This is the metal cage that guides, stops, latches and shields a plug-in module. Datum in mm: mouth x, port middle y, board face z.

- Module 18.35×8.5; opening 18.65×8.8, floor surface at z 0.6.
- Stop face at x 48, 10 wide, hanging 1.4; latch tips 29.9 ahead of it. Loads: 125 N out, 60 N in.
- Separate 0.25 floor plate, welded in, with side tenons at x 0–11.5, 14.9–17, 23.9–26, 32.9–35, 41.9–44.
- Board holes 1.05: x 18.2, 27.2, 36.2, 45.2, 55.8 at y −9.45; x 13.7, 22.7, 31.7, 40.7, 50.8 at y 9.45; y −2.1, 5.2 at x 58.8.
- Floating heat sink from x 12, lifting 0.5; its 35.5×14 pad enters through the roof and must not follow modules out.
- Sink clip hooks onto the walls at x 10.7 and 56, z 7.3.
- Contact springs fold over the mouth: 15.8 wide above, 8.1 beside.
- Signal pairs pass under the rear at y 6.8, 3.6, −3.8, −6.2.

Yearly: 100,000.

One strip has to be spring, strut and shield, so I take hard phosphor bronze, 0.25 mm, from a progressive die, nickel plated after welding.

The latches are flaps cut from the walls, 4 mm wide and bent 0.7 mm inward. Loaded end-on, each carries 62.5 N over 1 mm², or 62.5 MPa. The module's flank must back their tips, so the 125 N hold needs a test. The stop is a tab bent down from the roof. Under 60 N it sees 500 MPa or more, so it needs a test too.

The roof window gives the sink's pad 0.15 mm of play. A lip bent up at its front, 1.4 mm high, still overlaps the sink when that is lifted.

Four lugs step 0.3 mm out of the walls, with a ramp above for the clip to ride over and a square end below to hold it.

Twelve legs with slit eyes, 1.15 mm wide, grip the 1.05 mm holes. The walls are notched to stand on the floor's tenons and wrap round the rear wall. Arches 0.5 mm high clear the signal pairs.

The model, in FreeCAD:

```python
"""Cage."""

import FreeCAD as App
import Part
from FreeCAD import Vector
from math import copysign

BAY_DEPTH = 5
MOUTH_X = -6.5
CAGE_W, CAGE_H, CAGE_L, CAGE_T = 18.65, 8.8, 58.9, 0.25
CAGE_R, CROSS_R = 2 * CAGE_T, 3 * CAGE_T  # inside radii of bends along and across the port
SEAM = 0.03  # play at the welded seams
FLOOR_Z = 0.6
ROOF_Z = FLOOR_Z + CAGE_H + CAGE_T
WALL_Y = (CAGE_W + CAGE_T) / 2
STOP_X, STOP_W, STOP_DROP, STOP_RELIEF = 48, 10, 1.4, 1
LIP_W, LIP_H = 6, 1.4  # keeps the lifted sink from following a module out
LATCH_TIP = STOP_X - 29.9
LATCH_ROOT, LATCH_KNEE, LATCH_Z, LATCH_W, LATCH_IN = 10, 10.4, 4.2, 4, 0.7  # straight struts behind the module's shoulders
LUG_X, LUG_W, LUG_ROOT, LUG_KNEE, LUG_TIP, LUG_OUT = (10.7, 56), 1, 8.3, 7.7, 7.3, 0.3  # joggled: a ramp above, a square end for the clip
SLIT = 0.3  # round each lanced tab
LEG_PITCH = 9
LEG_W, LEG_NECK, LEG_L, EYE_Z, EYE_L, EYE_W = 1.15, 0.95, 2.2, -1, 1.5, 0.4  # press fit
SIDE_LEGS = {-1: [18.2 + LEG_PITCH * i for i in range(4)] + [55.8], 1: [13.7 + LEG_PITCH * i for i in range(4)] + [50.8]}
REAR_LEGS = (-2.1, 5.2)
TENONS = [(0, BAY_DEPTH - MOUTH_X)] + [(14.9 + LEG_PITCH * i, 17 + LEG_PITCH * i) for i in range(4)]  # of the base, under the walls
LAP_W, LAP_TOP = 2.8, 8.6  # the side walls wrap round the rear wall
ARCH_Y, ARCH_W, ARCH_H = (6.8, 3.6, -3.8, -6.2), 1.4, 0.5  # the rear wall bridges the board's lanes
SHIELD_W = 15.8
SHIELD_SET, SHIELD_PLAY = 0.25, 0.05  # notches in the mouth's edge locate the springs and keep their folds from the module's nose
SIDE_SHIELD_W = 8.1
SIDE_SHIELD_Z = FLOOR_Z + SHIELD_PLAY + SIDE_SHIELD_W / 2
RIDER_X = 32.5
RIDER_L = 41
BOSS_L = 35.5
BOSS_W = 14
BOSS_PLAY = 0.15

XY = App.Rotation()
XZ = App.Rotation(Vector(1, 0, 0), 90)
YZ = App.Rotation(Vector(1, 1, 1), 120)


def plate(plane, path, depth):
    """A closed outline, reaching depth to each side of the plane; a step of one point is a straight, one of two points an arc."""
    edges = []
    start = Vector(*path[-1][-1])
    for step in path:
        points = [start] + [Vector(*p) for p in step]
        curve = Part.Arc(*points) if len(step) == 2 else Part.LineSegment(*points)
        edges.append(curve.toShape())
        start = points[-1]
    face = Part.Face(Part.Wire(edges)).translated(Vector(0, 0, -depth))
    solid = face.extrude(Vector(0, 0, 2 * depth))
    solid.Placement = plane * solid.Placement
    return solid


def span(plane, u0, u1, v0, v1, depth):
    """A block between two pairs of edges, reaching depth to each side of the plane."""
    block = Part.makeBox(u1 - u0, v1 - v0, 2 * depth, Vector(u0, v0, -depth))
    block.Placement = plane * block.Placement
    return block


def tab_window(plane, root, tip, v, width, gap, depth):
    """An opening round a tab, with a gap along its flanks that ends in a half circle at the root."""
    inner, outer = width / 2, width / 2 + gap
    middle, end = width / 2 + gap / 2, root + copysign(gap / 2, root - tip)
    path = [
        [(tip, v - outer)],
        [(root, v - outer)],
        [(end, v - middle), (root, v - inner)],
        [(root, v + inner)],
        [(end, v + middle), (root, v + outer)],
        [(tip, v + outer)],
    ]
    return plate(plane, path, depth)


def bent_line(points, radius, shift):
    """Straights through the points, joined by arcs and shifted to the left: the start, three points on each arc, the end."""
    points = [Vector(*p) for p in points]
    normals = [Vector(a.y - b.y, b.x - a.x, 0).normalize() for a, b in zip(points, points[1:])]
    line = [points[0] + normals[0] * shift]
    for corner, into, out in zip(points[1:], normals, normals[1:]):
        turn = copysign(radius, into.cross(out).z)
        middle = (into + out).normalize()
        center = corner + middle * (turn / middle.dot(into))
        line += [center - n * (turn - shift) for n in (into, middle, out)]
    line.append(points[-1] + normals[-1] * shift)
    return [(p.x, p.y) for p in line]


def folded(plane, points, width, t, r):
    """A strip of thickness t, bent at inside radius r along a middle line, half its width to each side of the plane."""
    left, right = (bent_line(points, r + t / 2, shift) for shift in (t / 2, -t / 2))
    path = []
    for start, *bends, end in (left, right[::-1]):
        path.append([start])
        for i in range(0, len(bends), 3):
            path += [[bends[i]], [bends[i + 1], bends[i + 2]]]
        path.append([end])
    return plate(plane, path, width / 2)


def leg(plane, t):
    """Eye-of-the-needle press-fit leg, hanging from the origin; the eye's flanks grip the hole, the solid neck takes the shear."""
    flank = [(LEG_W / 4, -LEG_L), (LEG_W / 2, EYE_Z - EYE_L / 5), (LEG_W / 2, EYE_Z + EYE_L / 5),
             (LEG_NECK / 2, EYE_Z + EYE_L / 2), (LEG_NECK / 2, 0)]
    body = plate(plane, [[p] for p in flank + [(-u, v) for u, v in reversed(flank)]], t / 2)
    u, low, high = EYE_W / 2, EYE_Z - (EYE_L - EYE_W) / 2, EYE_Z + (EYE_L - EYE_W) / 2
    eye = [
        [(u, high)],
        [(0, EYE_Z + EYE_L / 2), (-u, high)],
        [(-u, low)],
        [(0, EYE_Z - EYE_L / 2), (u, low)],
    ]
    return body.cut(plate(plane, eye, t))


t, r, roof = CAGE_T, CAGE_R, ROOF_Z - CAGE_T / 2
length, rear, lap = CAGE_L - t - CROSS_R, CAGE_L - t / 2, CAGE_L + SEAM + t / 2
lip, root = RIDER_X - RIDER_L / 2 - BOSS_PLAY, CROSS_R + 2 * t
top, middle = App.Placement(Vector(0, 0, roof), XY), App.Placement(Vector(0, 0, 0), XZ)

cage = folded(App.Placement(Vector(length / 2, 0, 0), YZ),
              [(-WALL_Y, 0), (-WALL_Y, roof), (WALL_Y, roof), (WALL_Y, 0)], length, t, r)
cage = cage.fuse(folded(middle, [(length - 1, roof), (rear, roof), (rear, 0)], CAGE_W - 2 * CROSS_R, t, CROSS_R))
for y in ARCH_Y:
    cage = cage.cut(span(App.Placement(Vector(rear, 0, 0), YZ), y - ARCH_W / 2, y + ARCH_W / 2, 0, ARCH_H, t))

# window for the sink's boss, between its lip and the module stop
boss_x = RIDER_X + (BOSS_L - RIDER_L) / 2
boss_u, boss_v = BOSS_L / 2 + BOSS_PLAY, BOSS_W / 2 + BOSS_PLAY
window = span(top, boss_x - boss_u, boss_x + boss_u, -boss_v, boss_v, t)
cage = cage.cut(window.makeFillet(t, [e for e in window.Edges if e.BoundBox.ZLength > t]))
cage = cage.cut(span(top, lip - root, lip + 1, -LIP_W / 2 - SLIT, LIP_W / 2 + SLIT, t))
cage = cage.cut(tab_window(top, STOP_X + root, STOP_X - 1, 0, STOP_W, STOP_RELIEF, t))
cage = cage.cut(span(top, -SHIELD_SET, SHIELD_SET, -SHIELD_W / 2 - SHIELD_PLAY, SHIELD_W / 2 + SHIELD_PLAY, t))
cage = cage.fuse(folded(middle, [(lip - root, roof), (lip - t / 2, roof), (lip - t / 2, ROOF_Z + LIP_H)], LIP_W, t, CROSS_R))
cage = cage.fuse(
    folded(middle, [(STOP_X + root, roof), (STOP_X + t / 2, roof), (STOP_X + t / 2, ROOF_Z - t - STOP_DROP)], STOP_W, t, CROSS_R)
)

# wall openings for latches, lugs, side springs and the base's tenons
cage = cage.cut(tab_window(middle, LATCH_ROOT, LATCH_TIP + SLIT, LATCH_Z, LATCH_W, SLIT, CAGE_W))
for x in LUG_X:
    cage = cage.cut(span(middle, x - LUG_W / 2 - SLIT, x + LUG_W / 2 + SLIT, LUG_TIP - SLIT, LUG_ROOT + SLIT, CAGE_W))
side_v = SIDE_SHIELD_W / 2 + SHIELD_PLAY
cage = cage.cut(span(middle, -SHIELD_SET, SHIELD_SET, SIDE_SHIELD_Z - side_v, SIDE_SHIELD_Z + side_v, CAGE_W))
for x0, x1 in TENONS:
    cage = cage.cut(span(middle, x0 - SEAM, x1 + SEAM, 0, FLOOR_Z, CAGE_W))

for side, row in SIDE_LEGS.items():
    y, out = side * WALL_Y, side * (WALL_Y + LUG_OUT)
    cage = cage.fuse(
        folded(App.Placement(Vector(0, 0, (ARCH_H + LAP_TOP) / 2), XY),
               [(length - 1, y), (lap, y), (lap, y - side * LAP_W)], LAP_TOP - ARCH_H, t, CROSS_R)
    )
    cage = cage.fuse(
        folded(App.Placement(Vector(0, 0, LATCH_Z), XY),
               [(LATCH_ROOT, y), (LATCH_KNEE, y), (LATCH_TIP, y - side * LATCH_IN)], LATCH_W, t, 2 * r)
    )
    for x in LUG_X:
        cage = cage.fuse(
            folded(App.Placement(Vector(x, 0, 0), YZ),
                   [(y, LUG_ROOT + SLIT), (y, LUG_ROOT), (out, LUG_KNEE), (out, LUG_TIP)], LUG_W, t, r)
        )
    for x in row:
        cage = cage.fuse(leg(App.Placement(Vector(x, y, 0), XZ), t))
for y in REAR_LEGS:
    cage = cage.fuse(leg(App.Placement(Vector(rear, y, 0), YZ), t))

result = cage.removeSplitter()
Part.show(result)
```
